This member closes the right end of a grooming table's welded base and carries two levelling feet. Measured from its middle, two base rails, 25 wide and 50 high, butt on its inner face at 177.5 mm to each side, and M10 feet stand under it at 310 mm to each side. On the near side a pedal tray lies against the inner face, with two 5.5 mm holes at 210 and 260 mm, 15 mm below the rails' mid-height; two push-in cable ties need 6 mm holes in the same face at 70 and 120 mm, at mid-height. An earth stud needs a flat 9 mm spot there, 20 mm to the far side. One foot may carry 1.9 kN: the dog and table near that corner, plus a person on a pedal. The floor is wet and hairy. It may be up to 700 mm long. We need 2,000 a year.

The foot stands 120 mm outside the rail's outer face, so the member bends most there: 1,900 N x 0.12 m = 228 Nm. A 25 x 50 x 1.5 mm tube on edge takes this at about 84 MPa, well inside S235's 235 MPa, and matches the rails' height for a plain butt weld.

It is sawn to 654 mm, which leaves 17 mm beyond each foot's centre. The lower wall has 12.5 mm holes that locate the collars of M10 weld nuts, because a 1.5 mm wall is too thin to thread for a foot.

Each tray screw gets a 12 mm hole in the outer wall and a 5.5 mm hole in the inner one. The head passes through the first and bears on the second, so tightening doesn't crush the tube. The two 6 mm tie holes go through the inner wall only. The tube is powder-coated after welding, with the earth stud masked: its terminal must bear on bare metal, or the base isn't earthed.

CAD program (FreeCAD, mm):

```python
"""Right end."""

import FreeCAD as App
import Part
from FreeCAD import Vector

FRAME, RAIL = (25, 50, 1.5), (25, 50, 2)
CORNER = 1.5  # outside corner radius of a tube, in walls
CLEAR = {4: 4.5, 5: 5.5, 6: 6.6, 8: 9, 12: 12.5}  # clearance holes
PILOT = {8: 10.5, 10: 12.5}  # holes for the collars of DIN 929 weld nuts
ACCESS_D = 12
BASE_Z, END_L, FOOT_Y = 55, 654, 310
BASE_MID = BASE_Z + RAIL[1] / 2
MOUNT_HOLE = 6
PEDAL_MOUNT_YS = (-120, -70)
TRAY_SCREW_YS = (-210, -260)
TRAY_SCREW_Z = BASE_Z + 10

w, h, wall = FRAME
depth = 2 * wall  # of a hole through one wall only
tray_screws = [(y, TRAY_SCREW_Z - BASE_MID) for y in TRAY_SCREW_YS]


def rounded_bar(width, height, radius):
    bar = Part.makeBox(
        END_L, width, height, Vector(-END_L / 2, -width / 2, -height / 2)
    )
    long_edges = [e for e in bar.Edges if e.BoundBox.XLength > END_L / 2]
    return bar.makeFillet(radius, long_edges)


bore = rounded_bar(w - 2 * wall, h - 2 * wall, (CORNER - 1) * wall)
tube = rounded_bar(w, h, CORNER * wall).cut(bore)

# weld nuts for the feet
foot_holes = [
    Part.makeCylinder(PILOT[10] / 2, depth, Vector(x, 0, -h / 2))
    for x in (-FOOT_Y, FOOT_Y)
]

# A screw whose head goes in through the first wall and bears on the second.
access_holes = [
    Part.makeCylinder(ACCESS_D / 2, depth, Vector(x, -w / 2, z), Vector(0, 1, 0))
    for x, z in tray_screws
]
screw_holes = [
    Part.makeCylinder(CLEAR[5] / 2, depth, Vector(x, w / 2, z), Vector(0, -1, 0))
    for x, z in tray_screws
]

# push-in cable ties
mount_holes = [
    Part.makeCylinder(MOUNT_HOLE / 2, depth, Vector(x, w / 2, 0), Vector(0, -1, 0))
    for x in PEDAL_MOUNT_YS
]

result = tube.cut(foot_holes + access_holes + screw_holes + mount_holes)
Part.show(result)
```
